Dirty water from a scrubbing robot collects in a tub that a caretaker draws out sideways, carries to a sink and tips out. It should hold as much as its bay allows, and 7 L at least. The bay is 305 mm long, 150 between two steel walls, and 257 high from the base plate to the underside of the lid. A hatch on the rear wall stands 4.5 mm into the bay. Along the foot of each steel wall a flange stands 24 mm into the bay, measured from the wall's outer face (the walls are 3 mm thick), and carries nuts up to 5 mm above the plate. Between the flanges, the brush lift's bolts stand up to 6.5 mm above the plate. A sensor on the front wall stands 6.5 mm into the bay. It reads the level through the tub's side, 237 above the plate and 54 from the tub's outer end, and needs it within 2 mm. The lid seals on the rim with foam. Its skirt stands 2.5 mm out round the rim and reaches 6 below it. Three lugs along each long side, 74, 147 and 220 mm from the tub's outer end, hold the rim out against the suction. A float cage 30 mm across hangs from the lid to 46 below the rim, its middle 35 from the tub's inner end and 31.5 from its rear side. Suction inside reaches 8 kPa. The water holds detergent and grit. 4,000 a year.

Polypropylene stands detergent and a drop in the sink. The tub is moulded with a 3 mm wall, 294 × 134.5 mm at the rim and 246 mm high, and holds about 7.9 L. Its sides taper by 1° so that it leaves the mould.

Suction is the hard load: 0.008 × 294 × 246 = 579 N on each long wall. A flat 3 mm wall would bow inward. Three flutes in each, 13 mm wide and 8 mm deep at the foot, 8.5 wide and 10 deep at the top, act as posts between the floor and the lid's lugs, and cost little volume. They stop 14 mm below the rim, which stays plain for the seal.

Each end has a recess under the rim for a hand. The outer one has 17.5 mm of room behind a 14 mm lip, so fingers can hook in and draw the tub out. All recesses are open downward, so the mould needs no slides.

Two thin runners lift the floor 9 mm off the base plate, over the nuts, and slide between the flanges to guide the tub. They leave it 0.6 mm of play toward the front wall, but only 0.3 toward the rear one. The lid's skirt stands 0.5 mm from the hatch there, so with 0.6 it could rub; with 0.3 it stays 0.2 mm clear.

With the sensor straight on the front wall, the tub's side stands 1.8 mm from its face, and the play of 0.3 mm toward the rear lets that grow to 2.1, which is 0.1 too much; suction draws the side off further. The sensor's designer is therefore asked to set it on a 1 mm pad, and to lay its lead against the wall, clear of the lid's skirt. The gap then runs from 0.2 to 1.1 mm, which leaves 0.9 for the wall's bow. Whether the bow stays within that is still open: it must be measured at the sensor's place on a first tub, with the lid on and 8 kPa of suction.

The model, in CadQuery:

```python
"""Waste tub, placed as in the robot: z = 0 is the floor that the robot drives on, and the base plate's top is at z = 153. The front wall is on the -y side, and the tub is drawn out toward -x."""

import cadquery as cq

DRAFT = 1
SHEET = 3  # thickness of the base plate
BASE_Z = 150
BASE_TOP = BASE_Z + SHEET
TUB_X, TUB_Y, TUB_Z, TUB_WALL, TUB_R, RUNNERS_Y = (-194, 100), (-23, 111.5), (162, 408), 3, 10, (-8.5, 96.8)  # the rear runner has less play, which keeps the lid's skirt off the hatch
FLUTES_X, FLUTE, FLUTE_TOP, FLUTE_DRAFT = (-120, -47, 26), (13, 12.5), 394, 0.55  # they stiffen the long walls against the suction
GRIP_DEEP = (23, 15)
GRIP_Y = (11, 77)
GRIP_LIP = 14


def rounded(z, x, y, radius):
    """A rectangle at height z, its corners rounded."""
    sketch = cq.Sketch().rect(x[1] - x[0], y[1] - y[0]).vertices().fillet(radius)
    return cq.Workplane("XY", origin=(sum(x) / 2, sum(y) / 2, z)).placeSketch(sketch)


def about(middle, size):
    return middle - size / 2, middle + size / 2


def grown(span, by):
    return min(span) - by, max(span) + by


def tub_section(z, grow):
    return rounded(z, grown(TUB_X, grow), grown(TUB_Y, grow), TUB_R + grow)


def tub_recess(x, y, top, grow):
    """A recess in the tub's wall, open downward."""
    section = rounded(TUB_Z[0] - 1, grown(x, grow), grown(y, grow), 2 + grow)
    return section.extrude(top + grow - TUB_Z[0] + 1, taper=FLUTE_DRAFT)


def tub_body(inset):
    """The tub's outside, or the room in it."""
    (low, high), (x0, x1), (wide, deep) = TUB_Z, TUB_X, FLUTE
    body = tub_section(high, -inset).extrude(low - high + inset, taper=DRAFT)
    for x in FLUTES_X:
        for y in TUB_Y:
            body = body.cut(tub_recess(about(x, wide), about(y, 2 * deep), FLUTE_TOP, inset))
    body = body.cut(tub_recess(about(x1, 2 * GRIP_DEEP[1]), GRIP_Y, FLUTE_TOP, inset))
    body = body.cut(tub_recess(about(x0, 2 * GRIP_DEEP[0]), GRIP_Y, FLUTE_TOP - (0 if inset else GRIP_LIP), inset))
    if not inset:
        body = body.cut(tub_recess((x0 + 1, x0 + GRIP_DEEP[0]), GRIP_Y, FLUTE_TOP, 0))
    return body


low = TUB_Z[0]
result = tub_body(0).cut(tub_body(TUB_WALL))
for y in RUNNERS_Y:  # they run between the bulkheads' flanges
    runner = rounded(low + 1, grown(TUB_X, -10), about(y, 2), 0.5).extrude(BASE_TOP - low - 1, taper=DRAFT)
    result = result.union(runner)
```
